Air enters each digit's bellows on a rehabilitation glove through this part, which also passes the bellows' end thrust to a holder: 21 N outward at 150 kPa and 9 N inward under vacuum. Measured along the axis from the middle of the bellows' first collar, positive into the bellows, the neck is soft polyethylene with a 9.7 mm bore, a 0.4 mm wall and its end at −1.9 mm; the holder's fork, 1.6 mm thick with an 8.2 mm slot, stands from −4.8 to −3.2 mm. A hose of 4 mm bore comes from the other side along the same axis. The joint to the neck must be airtight for life, and 150,000 are needed a year.

An airtight joint to polyethylene is best a weld, since glue hardly holds on it. So the nipple is HDPE, which fuses with the neck and is stiff enough for a hose barb.

- **Spigot:** 9.7 mm in diameter and 5.2 mm long, with a tapered lead. The neck slides over it and is heat-sealed.
- **Groove:** 8 mm in diameter and 1.8 mm wide, which leaves the fork 0.1 mm on each face.
- **Shoulder:** 10.5 mm across and 1.2 mm thick, flush with the neck. It passes the outward thrust to the fork. If half its root carries, the shear is 21 N / 15 mm² = 1.4 MPa.
- **Cap:** 13 mm across, behind the fork. It takes the inward pull.
- **Passage:** 2.5 mm through the barb, opening by a cone to 5.6 mm. That cores out the thick end for moulding, though the walls still run from 0.8 mm at the barb's tip and 1.2 mm at the groove to 2.6 mm in the cap.

The mould parts through the axis, with a core pin from each end.

CAD program (OpenSCAD, mm):

```openscad
/* Inlet nipple. */

$fn = 96;

HOSE_BORE = 4;
HOSE_PASSAGE = 2.5;
BARB_L = 6;
TROUGH_D = 10.5;
COLLAR_L = 7;
BELLOWS_WALL = 0.4;
HALF = COLLAR_L / 2;
NECK_BORE = TROUGH_D - 2 * BELLOWS_WALL;
ARCH_L = 6.4;
// the holder's fork stands in the nipple's groove
FORK_T = 1.6;
FORK_PLAY = 0.1;
GROOVE_D = 8;
SHOULDER_T = 1.2;
SPIGOT_BORE = 5.6;
CAP_D = 13;
CAP_L = 2.6;
GROOVE_X = FORK_PLAY - ARCH_L / 2;
CAP_X = -ARCH_L / 2 - FORK_T - FORK_PLAY;
NECK_X = GROOVE_X + SHOULDER_T;
INLET_FACE = CAP_X - CAP_L;
eps = 0.01;

// Points of a quarter circle about c, counterclockwise from angle start.
function quarter(c, r, start) =
    [for (i = [0 : $fn / 4]) c + r * [cos(start + i * 360 / $fn), sin(start + i * 360 / $fn)]];

// A hose barb along +x for a hose of that bore, as a half section.
module barb(start, bore) {
    r = bore / 2;
    polygon([
        [start - eps, 0], [start - eps, r + 0.2], [start + 2.5, r + 0.2],
        [start + 2.5, r + 0.45], [start + BARB_L, r + 0.08], [start + BARB_L, 0]
    ]);
}

// Toward +x: a groove for the holder's fork, a shoulder, and a spigot
// on which a bellows' neck is heat-sealed. Half section.
module spigot(root = CAP_X) {
    r = NECK_BORE / 2;
    end = HALF - 0.2;
    polygon([
        [root - eps, SPIGOT_BORE / 2], [root, SPIGOT_BORE / 2],
        [end, SPIGOT_BORE / 2 + 0.15], [end, r - 0.4], [end - 0.8, r],
        [NECK_X, r], [NECK_X, TROUGH_D / 2], [GROOVE_X, TROUGH_D / 2],
        [GROOVE_X, GROOVE_D / 2], [root - eps, GROOVE_D / 2]
    ]);
}

// The cap with its rounded rims and the funnel into the spigot, half section.
module cap() {
    polygon(concat(
        [[INLET_FACE, 0], [CAP_X - CAP_L / 2, 0], [CAP_X, SPIGOT_BORE / 2]],
        quarter([CAP_X - 0.5, CAP_D / 2 - 0.5], 0.5, 0),
        quarter([INLET_FACE + 1.8, CAP_D / 2 - 1.8], 1.8, 90)
    ));
}

rotate([0, 90, 0])
    rotate_extrude()
        mirror([1, -1])  // the section's x becomes the axis of revolution
            difference() {
                union() {
                    cap();
                    spigot();
                    translate([INLET_FACE, 0])
                        mirror([1, 0])
                            barb(0, HOSE_BORE);
                }
                // hose passage
                translate([INLET_FACE - BARB_L - eps, -eps])
                    square([2 * BARB_L + eps, HOSE_PASSAGE / 2 + eps]);
            }
```
